Three of these arms hold a cable tray beside a machine's bed, and a fourth holds a connector panel; one part should serve both. The datum is the middle of the tray's width, on its underside, which is level with the underside of the bed's side tube. The tube is 200 mm wide with 15 mm corner radii, and its near face is 178 mm from the datum. At the panel that distance is only 59 mm. Tray and panel each sit on top and take two M6 screws, 40 mm either side of the datum; the tray is 140 mm wide. Tray, chain and cables put about 100 N on each arm. The floor is 55 mm below. Yearly need: 160.

This is a light cantilever that has to suit two distances, so I use plain S235 flat bar, 50 x 10, sawn to 430 mm and welded under the tube. It starts at the tray's outer edge, 70 mm beyond the datum, and runs 360 mm the other way, along nearly all of the flat under the tube. At the panel the same bar passes under the tube and sticks out 101 mm on the far side, where it does no harm. That saves a second length.

The tube's flat begins 193 mm from the load. There 100 N gives 19 N m, or 23 MPa, and the tray sinks about 0.3 mm. Two M6 threads go straight through the 10 mm thickness, so no nuts are needed near the floor.

The part in FreeCAD (millimetres):

```python
"""Tray arm. Its origin lies under the middle of the Y tray."""

import FreeCAD as App
import Part
from FreeCAD import Vector

DOWN = Vector(0, 0, -1)
BOTH = (-1, 1)
TRAY_W = 140
TRAY_ARM = (430, 50, 10)
TRAY_BOLT = 40


def holes(shape, points, way, d, depth):
    """Plain holes into a face that looks that way."""
    return shape.cut([Part.makeCylinder(d / 2, depth, Vector(*p), -way) for p in points])


long, wide, thick = TRAY_ARM
arm = Part.makeBox(long, wide, thick, Vector(-TRAY_W / 2, -wide / 2, -thick))
arm = holes(arm, [(s * TRAY_BOLT, 0, 0) for s in BOTH], -DOWN, 6, thick)

result = arm
Part.show(result)
```
